Please design the lower half of the case for a robot's controller; five a year.

Datum: centre of the body's roof, x right, y to the rear.
- The roof has 1.7 mm screw pilots, 6 mm deep, at (±30, ±12). It is 38 mm wide, between walls that end flush with it.
- The circuit board is 83 x 49 x 1.6 mm, with 2.5 mm holes at (±38.5, ±21.5). A USB mini-B socket, 7.7 wide and 4 high, hangs under it at x = 28, with its mouth at y = -26.
- The cover is 88 x 54 mm outside with 2 mm walls, rebated inside to 0.9 mm from their lower edge, 12 mm above the roof, up to 13 mm. Its screws pass down through the board.

Thumbs press buttons round (0, 4), and plugs are pushed in and pulled out by hand at the front, rear and both ends. The small ones are centred at x = -6, 5 and 16 in front, x = -5.5, 5.5 and 18 at the rear, y = -8 on the left, and y = -1.5 and 10 on the right. The board must not flex. Dry, some dust.

The board wants support at its corners and under the hands. Four 7.4 mm posts carry it at 11.4 mm height, with 1.7 mm pilots that take the cover's screws, so one set of screws clamps cover and board. Four thinner props stand under the buttons and sockets.

Below the board 6.9 mm is free, enough for the 4 mm USB socket, whose notch opens upward so that the board drops straight in.

The tray has a 1.5 mm floor and 2 mm walls, and a 1 mm lip to locate the cover. It stands on four feet, 24 x 15 and 3 high. Its screws go down through the feet: 9.5 mm long, less 4.5 of foot and floor, leaves 5 in the roof's 6 mm. Shallow recesses under the front and end plugs let a fingertip get hold of them.

Five a year with posts and lip suit sintered PA12, open side up.

The model, in FreeCAD:

```python
"""Controller base."""

import FreeCAD as App
import Part
from FreeCAD import Vector

TAPPER_HOLE = 2.5
TAPPER_PILOT = 1.7
CASE_L, CASE_W, CASE_H, CASE_R, CASE_WALL, CASE_SKIN = 88, 54, 24, 3, 2, 1.5
FOOT, FOOT_AT, FOOT_H = (24, 15), (30, 12), 3
SEAM_Z, LIP_H, CASE_PLAY = 11.8, 1, 0.2
BOARD_Z = 11.4
POST_AT = (38.5, 21.5)
POST_D = 7.4
PROPS, PROP_D = [(0, 4), (0, -18), (0, 21), (-25, 3)], 4  # under the buttons and sockets
USB_PORT, USB = (28, -26, 0), (7.7, 9.2, 4)


def corners(x, y):
    return [(a * x, b * y) for a in (1, -1) for b in (1, -1)]


def box_on_floor(length, width, height, x, y, z):
    return Part.makeBox(length, width, height, Vector(x - length / 2, y - width / 2, z))


def rounded_box(length, width, height, radius, x, y, z):
    box = box_on_floor(length, width, height, x, y, z)
    upright = [e for e in box.Edges if abs(e.Vertexes[0].Z - e.Vertexes[1].Z) > 0.01]
    return box.makeFillet(radius, upright)


def case_block(z, height, inset=0):
    return rounded_box(CASE_L - 2 * inset, CASE_W - 2 * inset, height, CASE_R - inset, 0, 0, z)


floor = FOOT_H + CASE_SKIN
base = case_block(FOOT_H, SEAM_Z - FOOT_H)
base = base.makeChamfer(0.8, [e for e in base.Edges if e.CenterOfMass.z < FOOT_H + 0.01])
base = base.fuse(case_block(SEAM_Z, LIP_H, (CASE_WALL + CASE_PLAY) / 2))
base = base.cut(case_block(floor, CASE_H, CASE_WALL)).removeSplitter()

feet = [rounded_box(*FOOT, FOOT_H, 2, x, y, 0) for x, y in corners(*FOOT_AT)]
posts = [
    Part.makeCylinder(POST_D / 2, BOARD_Z - floor, Vector(x, y, floor))
    for x, y in corners(*POST_AT)
]
props = [Part.makeCylinder(PROP_D / 2, BOARD_Z - floor, Vector(x, y, floor)) for x, y in PROPS]
base = base.multiFuse(feet + posts + props).removeSplitter()

for x, y in corners(*POST_AT):
    base = base.cut(
        Part.makeCylinder(
            TAPPER_PILOT / 2, BOARD_Z - floor + 0.5, Vector(x, y, BOARD_Z), Vector(0, 0, -1)
        )
    )
for x, y in corners(*FOOT_AT):
    base = base.cut(Part.makeCylinder(TAPPER_HOLE / 2, floor + 2, Vector(x, y, -1)))

# finger recesses under the plugs
base = base.cut(box_on_floor(41, 1.6, SEAM_Z - FOOT_H - 1, 0, -CASE_W / 2, FOOT_H))
for x, y in [(CASE_L / 2, 4), (-CASE_L / 2, -4)]:
    base = base.cut(box_on_floor(1.6, 22, SEAM_Z - FOOT_H - 1, x, y, FOOT_H))
base = base.cut(
    box_on_floor(
        USB[0] + 2 * CASE_PLAY, 3 * CASE_WALL, CASE_H,
        USB_PORT[0], -CASE_W / 2, BOARD_Z - USB[2] - CASE_PLAY,
    )
)

result = base.removeSplitter()
Part.show(result)
```
